The leading edge of each flapping wing is a film held between two stiff skins. I need the skin above the pitch hinge, 80 a year.

Origin at the root end of the pitch axis, x toward the tip, y up. The wing ends at x = 14 mm. The hinge film must be free up to y = 0.36 mm along the whole length. A carbon rod, 0.25 mm in diameter, is bonded along one skin at y = 0.43 mm from x = -0.5 to 10 mm and takes most of the bending.

The crank grips the root between two prongs, from the block's face at x = -0.5 to x = 0.8. They cover y = 0.3 to 1.0 at the block and 0.3 to 0.65 at their ends. The wing is swung 41° at 330 Hz, so weight near the tip costs drive force. Wings break and must be replaceable at the prongs, so the root is held there with mounting wax, which lets go at 70 °C. On the rod's side a packer, 0.24 mm thick, is glued to the skin above the rod and fills the room up to the prong.

With the rod carrying the bending, this skin has two jobs: to clamp the film's upper edge and to give the prongs something to hold.

Its lower edge is straight at y = 0.36 mm and defines the hinge. Past the root it is a narrow strip, 0.16 mm high at x = 1.8 and 0.11 mm at the tip, because weight far out costs most.

At the root it rises to a tab, with its top at y = 1.05 mm, that starts at x = -0.5 and butts on the crank's block. The tab covers the prongs' height above the hinge, so on the side without the rod the wax has the full face to grip. On the rod's side the tab backs the packer, and the wax grips that. A new wing finds its position against the block. From x = 0.85 it slopes down to the strip.

It is laser-cut from 0.07 mm phenolic laminate. Two identical skins go on the film, one on each face.

The model, in CadQuery:

```python
"""Spar skin."""

import cadquery as cq

SKIN = 0.07
BLOCK_L = 0.6  # to the end of the crank's block, from the same point on the crank as WING_ROOT
WING_L = 14.0
WING_ROOT = 1.1
HINGE_GAP = 0.72  # 1.8% of strain at full pitch
SPAR_TOP, SPAR_TIP_TOP = 0.52, 0.47
ROOT_TAB_X = BLOCK_L - WING_ROOT  # butts on the crank's block
ROOT_TAB_HEEL, ROOT_TAB_TOP, ROOT_TAB_FLAT, ROOT_TAB_END = 1.0, 1.05, 0.85, 1.8


def spar_outline():
    """The leading edge above the hinge, with the tab that the crank's prongs hold."""
    return (
        cq.Workplane("XY")
        .polyline([
            (ROOT_TAB_X, HINGE_GAP / 2),
            (WING_L, HINGE_GAP / 2),
            (WING_L, SPAR_TIP_TOP),
            (ROOT_TAB_END, SPAR_TOP),
            (ROOT_TAB_FLAT, ROOT_TAB_TOP),
            (0, ROOT_TAB_TOP),
            (ROOT_TAB_X, ROOT_TAB_HEEL),
        ])
        .close()
    )


result = spar_outline().extrude(SKIN)
```
